This plate is the backbone of a 488 g racing quadcopter; we need 10,000 a year. From its centre (x left, y aft, mm), motors stand at (±75, ±76), each on four M3 screws in pairs 16 and 19 mm apart, at 45° to a guard that faces outward, 45° from the x axis in front and 34° behind. The guards' walls have a 14.8 mm inner radius, and shaft ends need an 8 mm hole. Boards use M3 on a 30.5 mm square. Two 2 mm side plates at x = ±20 hook in with 9.5 mm necks at y = 10.5 and -27. Tail tabs, 2 mm thick, enter at x = ±8.5, y = 64 to 67.2. Tapping screws of 2.2 mm pass at (±5.5, -90), (±7.1, 71), (0, 31) and (±8, 49.5), and M2 at (±8.7, -69.5) and (±3.3, -31). Covers 17 mm wide lie along the arms. Landing puts 46 N on the plate through four skids under the motors, in damp grass.

Everything mounts on one plane, so a flat sheet does the job. I rout it from 3 mm phenolic laminate, which is light and doesn't conduct under the boards.

The arms run to the ends of the body, not to its centre, which keeps the board area whole. They are about 20 mm wide, enough for the 17 mm covers. With 11.5 N on each skid, 54 mm from the root, the stress is 6 x 621 / (20.5 x 9) = 20 MPa.

The motor pads have a 14.6 mm radius inside the guards, 0.2 mm clear of their walls, and widen to 16.5 mm on the open side. The side plates enter notches open at the plate's edge, 9.6 mm wide, so they slide in sideways. The notches run 1 mm past the side plates' inner faces, so their rounded corners don't touch. The outline's other inside corners have a 1.5 mm radius for a 2 mm cutter.

The part in build123d (millimetres):

```python
"""Base plate: x and y from its centre, z from the ground, with its underside at z = 21.5."""

import math
from build123d import *

MOTOR_X, MOTOR_Y = 75, 76
FRONT_SWEEP, REAR_SWEEP = 11, 34  # arms, from the x axis
FRONT_GUARD_TURN = 45  # the front guards face along the diagonals, the rear ones along their arms
BASE_Z, BASE_T = 21.5, 3
BODY_HALF, ARM_HALF, ARM_ROOT_HALF = 21.5, 9.5, 11
PAD_R, PAD_FLARE_R, PAD_FLARE_ANGLE = 14.6, 16.5, 200
NOSE_Y, NOSE_HALF = -94.6, 9.5
TAIL_Y, TAIL_HALF = 74.5, 10.7
CUTTER_R, RELIEF_R = 1, 1.05  # inside corners of the routed plates
MOTOR_HOLE_PAIRS, MOTOR_RELIEF_D = (16, 19), 8  # standard 16 / 19 motor mount
M2_CLEAR = 2.2
M3_CLEAR = 3.2
TAPPING_CLEAR = 2.4
PLATE_X = 19
SPACER_AT = [(23.5, 50.5), (-31, 35)]  # (y, z) of two cross bars above the plate; only the front one, at y = -31, is screwed through it
SPACER_SCREW_X = 3.3
HOOK_AT = (10.5, -27)
HOOK_NECK = 9.5
TAB_PLAY = 0.05
HOUSING_SCREW_AT = (8.7, -69.5)
REAR_BOSSES = [(0, 31), (-8, 49.5), (8, 49.5)]
POST_SCREW_AT = (5.5, -90)
TAIL_T = 2
LEG_X, LEG_TAB = 8.5, (64, 67.2)
FOOT_AT = (7.1, 71)
STACK_PITCH = 30.5


def polar(r, degrees):
    return r * math.cos(math.radians(degrees)), r * math.sin(math.radians(degrees))


def both_sides(half):
    """A closed outline from its half on +x."""
    return [*half, *[(-x, y) for x, y in reversed(half) if x]]


def outline(points, mode=Mode.ADD):
    """A polygon in the open sketch, whichever way round its points go."""
    anticlockwise = sum(a[0] * b[1] - a[1] * b[0] for a, b in zip(points, points[1:] + points[:1])) > 0
    return Polygon(*(points if anticlockwise else points[::-1]), align=None, mode=mode)


def arm(end, along, side, hand=1):
    """(x, y) on the front (end -1) or rear (end 1) arm: along it from the motor, and sideways away from the craft's middle."""
    c, s = polar(1, REAR_SWEEP if end > 0 else FRONT_SWEEP)
    return hand * (MOTOR_X - along * c - side * s), end * (MOTOR_Y - along * s + side * c)


def guard_place(end, hand, z=0):
    """A motor's axis, with x pointing the way that its guard faces."""
    c, s = polar(1, REAR_SWEEP if end > 0 else FRONT_GUARD_TURN)
    return Location((hand * MOTOR_X, end * MOTOR_Y, z), math.degrees(math.atan2(end * s, hand * c)))


ROTORS = [("front right", -1, -1, 195.5), ("front left", -1, 1, -13.5), ("rear left", 1, 1, -42), ("rear right", 1, -1, -15)]
MOTOR_HOLES = [polar(MOTOR_HOLE_PAIRS[k % 2] / 2, 45 + 90 * k) for k in range(4)]
STACK_HOLES = [(x * STACK_PITCH / 2, y * STACK_PITCH / 2) for x in (-1, 1) for y in (-1, 1)]
HOUSING_SCREWS = [(x * HOUSING_SCREW_AT[0], HOUSING_SCREW_AT[1]) for x in (-1, 1)]
POST_SCREWS = [(x * POST_SCREW_AT[0], POST_SCREW_AT[1]) for x in (-1, 1)]
DECK_SCREWS, FRAME_SCREWS = ([(x * SPACER_SCREW_X, y) for x in (-1, 1)] for y, _ in SPACER_AT)
FOOT_SCREWS = [(x * FOOT_AT[0], FOOT_AT[1]) for x in (-1, 1)]
BASE_HOLES = {
    M3_CLEAR: [*STACK_HOLES, *[tuple((guard_place(end, hand) * Pos(*p)).position)[:2] for _, end, hand, _ in ROTORS for p in MOTOR_HOLES]],
    TAPPING_CLEAR: [*REAR_BOSSES, *POST_SCREWS, *FOOT_SCREWS],
    M2_CLEAR: [*HOUSING_SCREWS, *FRAME_SCREWS],
}


def pad_flare():
    """The motor pad is wider on the side that the guard leaves open."""
    with BuildSketch(mode=Mode.PRIVATE) as flare:
        Circle(PAD_FLARE_R)
        outline([(0, 0), polar(60, PAD_FLARE_ANGLE / 2), (-60, 60), (-60, -60), polar(60, -PAD_FLARE_ANGLE / 2)], Mode.INTERSECT)
    return flare.sketch


def is_inside_corner(face, vertex):
    return sum(face.is_inside(Vector(vertex) + Vector(*polar(0.2, a))) for a in range(5, 360, 10)) > 19


half = [(0, NOSE_Y), (NOSE_HALF, NOSE_Y), (16, -88), arm(-1, 53, ARM_ROOT_HALF + 2), arm(-1, 40, ARM_ROOT_HALF - 0.5), arm(-1, 0, ARM_HALF + 1), arm(-1, 0, -ARM_HALF - 1), arm(-1, 50, -ARM_HALF), (BODY_HALF, -48),
        (BODY_HALF, 26), arm(1, 45, -ARM_ROOT_HALF), arm(1, 20, -ARM_HALF), arm(1, 0, -ARM_HALF), arm(1, 0, ARM_ROOT_HALF + 2), arm(1, 20, ARM_ROOT_HALF + 2), arm(1, 40, ARM_HALF), arm(1, 61, ARM_HALF), (TAIL_HALF, 57), (TAIL_HALF, TAIL_Y), (0, TAIL_Y)]
with BuildPart() as plate:
    with BuildSketch(Plane.XY.offset(BASE_Z)) as plan:
        outline(both_sides(half))
        for _, end, hand, _ in ROTORS:
            with Locations(guard_place(end, hand)):
                Circle(PAD_R)
                add(pad_flare())
        fillet([v for v in plan.vertices() if abs(v.X) > 1 and is_inside_corner(plan.face(), v)], 1.5 * CUTTER_R)
        with Locations(*[(x * (PLATE_X + 3 - CUTTER_R), y) for x in (-1, 1) for y in HOOK_AT]):
            RectangleRounded(6, HOOK_NECK + 2 * TAB_PLAY, RELIEF_R, mode=Mode.SUBTRACT)
        with Locations(*[(x * LEG_X, sum(LEG_TAB) / 2) for x in (-1, 1)]):
            SlotCenterToCenter(LEG_TAB[1] - LEG_TAB[0], TAIL_T + 3 * TAB_PLAY, rotation=90, mode=Mode.SUBTRACT)
        with GridLocations(2 * MOTOR_X, 2 * MOTOR_Y, 2, 2):
            Circle(MOTOR_RELIEF_D / 2, mode=Mode.SUBTRACT)
        for d, places in BASE_HOLES.items():
            with Locations(*places):
                Circle(d / 2, mode=Mode.SUBTRACT)
    extrude(amount=BASE_T)

result = plate.part
```
